- Closes the nose of a sliding quill, holds the front bearing in place and carries the shaft seal.
- Datum: the quill's front face. The quill is 90 mm in diameter with a 68 mm bore, and has six M5 threads on a 79 mm circle.
- The bearing's outer ring starts 4 mm inside the bore, with a 1 mm shim ring (55 × 68 mm) in front of it. The shim sets the end play.
- The shaft is 40 mm in diameter. Its seal is a standard 40 × 62 × 7 mm.
- A hub turns 22 mm in front of the datum face.
- At assembly the complete quill is pushed, nose first, through bushes of 90 mm bore.
- The bearing pushes outward with up to about 1 kN.
- Grease inside, welding dust outside. 20 a year.

All the working surfaces are round and share one axis, so the cap is turned from C45 bar.

The flange is 89.5 mm in diameter. It has to follow the quill through the 90 mm bushes, so it can't overhang. It is 10 mm thick, and with 5 mm screw heads it still clears the hub by 7 mm.

A 3 mm spigot, 67.96 mm in diameter, centres the cap in the bore and presses on the shim. With the 1 mm shim it fills the 4 mm to the bearing exactly, so end play is set by changing the shim and not the cap.

The seal sits in a 62 mm pocket, 7 mm deep and flush with the front. A 58 mm bore behind it leaves a 2 mm shoulder to press against. Six M5 screws share the 1 kN, under 170 N each.

The part in CadQuery (millimetres):

```python
"""Quill cap."""

import cadquery as cq

CLEAR = {3: 3.4, 4: 4.5, 5: 5.5, 6: 6.6, 8: 9, 10: 11, 12: 13.5, 16: 17.5}  # ISO 273 medium
SLIP = 0.04  # comes off a shaft or spigot that slides into its bore
TAIL_BEARING_OUTSIDE = 68  # 32008
QUILL_D = 90
QUILL_NOSE = 22
QUILL_CAP_T, QUILL_CAP_PCD = 10, 79
IDLER_SHIM = (55, 67.8, 1)  # DIN 988, picked at assembly for 0.03 of end play
IDLER_SEATS = (26, 144)  # the backs of the two cups, from the hub
TAIL_SEAL = (40, 62, 7)  # DIN 3760

edge = 0.5
spigot = IDLER_SEATS[0] - IDLER_SHIM[2] - QUILL_NOSE
flange_r = (QUILL_D - 0.5) / 2
spigot_r = (TAIL_BEARING_OUTSIDE - SLIP) / 2
seal_r = TAIL_SEAL[1] / 2
lip_r = (TAIL_SEAL[1] - 4) / 2
seal_z = TAIL_SEAL[2] - QUILL_CAP_T

# (radius, z) up the outside and back down the bore, with the sharp corners chamfered
profile = [
    (flange_r - edge, -QUILL_CAP_T),
    (flange_r, -QUILL_CAP_T + edge),
    (flange_r, -edge),
    (flange_r - edge, 0),
    (spigot_r, 0),
    (spigot_r, spigot - edge),
    (spigot_r - edge, spigot),
    (lip_r + edge, spigot),
    (lip_r, spigot - edge),
    (lip_r, seal_z + edge),
    (lip_r + edge, seal_z),
    (seal_r, seal_z),
    (seal_r, -QUILL_CAP_T + edge),
    (seal_r + edge, -QUILL_CAP_T),
]

cap = cq.Workplane("XZ").polyline(profile).close().revolve(360, (0, 0, 0), (0, 1, 0))

bolt_holes = (
    cq.Workplane("XY", origin=(0, 0, -QUILL_CAP_T))
    .polarArray(QUILL_CAP_PCD / 2, 0, 360, 6)
    .circle(CLEAR[5] / 2)
    .extrude(QUILL_CAP_T)
)

result = cap.cut(bolt_holes)
```
